Please design the cooling fan for a grinder's 30 kW spindle motor. It sits on top of the vertical spindle and pushes filtered air down through the motor. We expect about 3.5 kW of heat and want roughly 0.1 m³/s, still to be tested.

Heights are from the spindle's shoulder, which the fan rests on. Above it the spindle has a 60.03 mm seat, 49 mm long, with a key 18 mm wide and 40 mm long at mid-height 25, standing 4 mm proud. The spindle's end has an M16 thread.

A fixed shroud of 424 mm bore surrounds the fan from 15 mm below the shoulder to 45 mm above it. The spindle turns at 720 rpm, anticlockwise seen from above, and carries the grinding wheel, so vibration spoils the work. We build 40 machines a year.

At 720 rpm a fan needs diameter to raise any pressure. The blades reach 414 mm across, which leaves 5 mm to the shroud. Their tips move at 75.4 x 0.207 = 15.6 m/s, and ½ x 1.2 x 15.6² gives 146 Pa to work with. Half the diameter would leave a quarter of that.

Six flat blades lean 30°, leading edge up, so they drive the air down. Fillets included, they stand between 5 and 45 mm above the shoulder, wholly inside the shroud.

Blades and hub are cast in one piece in A356. At 40 a year a sand mould suits the number, but its pattern must draw straight out of the sand. If the blades were 64 mm wide down to the hub, each one's upper edge would stand up to 4.6 mm over the next one's lower edge there. So they narrow from 64 mm at 75 mm radius to 50 mm at the hub, where they have 4 mm fillets. Seen from above, that leaves 4.7 mm between the fillets of neighbouring blades. The blades' edges are rounded 2 mm, so that the fillets run smoothly round them. A blade weighs 0.18 kg outside the hub and pulls with 0.18 x 75.4² x 0.13 = 133 N, or 0.4 N/mm² on its 50 x 7 mm root, so strength doesn't decide the thickness.

The 110 mm hub is bored 60 mm for a light press fit and broached for the key. It is 50 mm high, 1 mm more than the seat, so a washer on the end screw clamps the hub. The fan is balanced after machining.

The part in build123d (millimetres):

```python
"""Fan."""

from math import acos, sin, tan
from build123d import *

FAN_HUB = 50
ADD = Mode.ADD
CUT = Mode.SUBTRACT
RIGHT = (1, 0, 0)
FORE = (0, -1, 0)
AFT = (0, 1, 0)


def front(x, y, z):
    """A frame on a face that looks to the front: z out of the face, y up. Likewise right."""
    return Location(Plane((x, y, z), RIGHT, FORE))


def right(x, y, z):
    return Location(Plane((x, y, z), AFT, RIGHT))


def lift(z):
    return Pos(0, 0, z)


def across(size):
    return -size / 2, size / 2


FLOOR = Location()
KEYS = {20: (6, 6, 3.5), 24: (8, 7, 4), 25: (8, 7, 4), 28: (8, 7, 4), 30: (8, 7, 4), 35: (10, 8, 5), 40: (12, 8, 5), 50: (14, 9, 5.5), 60: (18, 11, 7), 90: (25, 14, 9), 110: (28, 16, 10)}  # DIN 6885


def rounded_path(points, radii, closed):
    """Lines through the points, with an arc of the given radius at each corner."""
    stations = []
    for k, (p, r) in enumerate(zip(points, radii)):
        if not r:
            stations.append([p])
            continue
        a, b = (points[k - 1] - p).normalized(), (points[(k + 1) % len(points)] - p).normalized()
        half = acos(a.dot(b)) / 2
        stations.append([p + a * (r / tan(half)), p + (a + b).normalized() * (r / sin(half) - r), p + b * (r / tan(half))])
    edges = []
    for k, here in enumerate(stations):
        after = stations[(k + 1) % len(stations)][0]
        if len(here) == 3:
            edges.append(Edge.make_three_point_arc(*here))
        if (closed or k < len(stations) - 1) and (after - here[-1]).length > 1e-6:
            edges.append(Edge.make_line(here[-1], after))
    return Wire(edges)


def outline(corners):
    """A face from corners (u, v) or (u, v, radius)."""
    return Face(rounded_path([Vector(*c[:2]) for c in corners], [c[2] if len(c) > 2 else 0 for c in corners], True))


def oblong(us, vs, r=0):
    return [(us[0], vs[0], r), (us[1], vs[0], r), (us[1], vs[1], r), (us[0], vs[1], r)]


def prism(axis, section, span, mode=ADD, at=FLOOR):
    """Extrudes a section along x (drawn in y, z), y (drawn in x, z) or z (drawn in x, y)."""
    face = outline(section) if isinstance(section, list) else section
    frame = at * {"x": right(span[0], 0, 0), "y": front(0, span[1], 0), "z": lift(span[0])}[axis]
    extrude(face.moved(frame), span[1] - span[0], dir=Plane(frame).z_dir, mode=mode)


def block(xs, ys, zs, mode=ADD, r=0, at=FLOOR):
    prism("z", oblong(sorted(xs), sorted(ys), r), zs, mode, at)


def disc(d, zs, mode=ADD, at=FLOOR):
    """A cylinder along z of the frame, or of each frame in a list."""
    add([Solid.make_cylinder(d / 2, zs[1] - zs[0], Plane(frame * lift(zs[0]))) for frame in (at if isinstance(at, list) else [at])], mode=mode)


def keyed_bore(d, zs, play=0):
    width, height, depth = KEYS[d]
    disc(d, zs, CUT)
    block((0, d / 2 - depth + height + 0.3), across(width + play), zs, CUT)


with BuildPart() as blade:  # narrow at the hub, so that the pattern draws past the next blade
    prism("z", [(43, -23), (75, -32, 20), (205, -32), (205, 32), (75, 32, 20), (43, 23)], across(7))
    fillet(blade.edges().group_by(Axis.Z)[0] + blade.edges().group_by(Axis.Z)[-1], 2)

with BuildPart() as p:
    disc(110, (0, FAN_HUB), at=Rot(0, 0, 30))  # the cylinder's seam lies between two blades
    add([blade.part.moved(Rot(0, 0, 60 * k) * lift(FAN_HUB / 2) * Rot(30, 0, 0)) for k in range(6)])
    wall = p.faces().sort_by(SortBy.AREA)[-1]  # of the hub; the blades' roots are the holes in it
    fillet([e for root in wall.inner_wires() for e in root.edges()], 4)
    keyed_bore(60, (0, FAN_HUB))

result = p.part
```
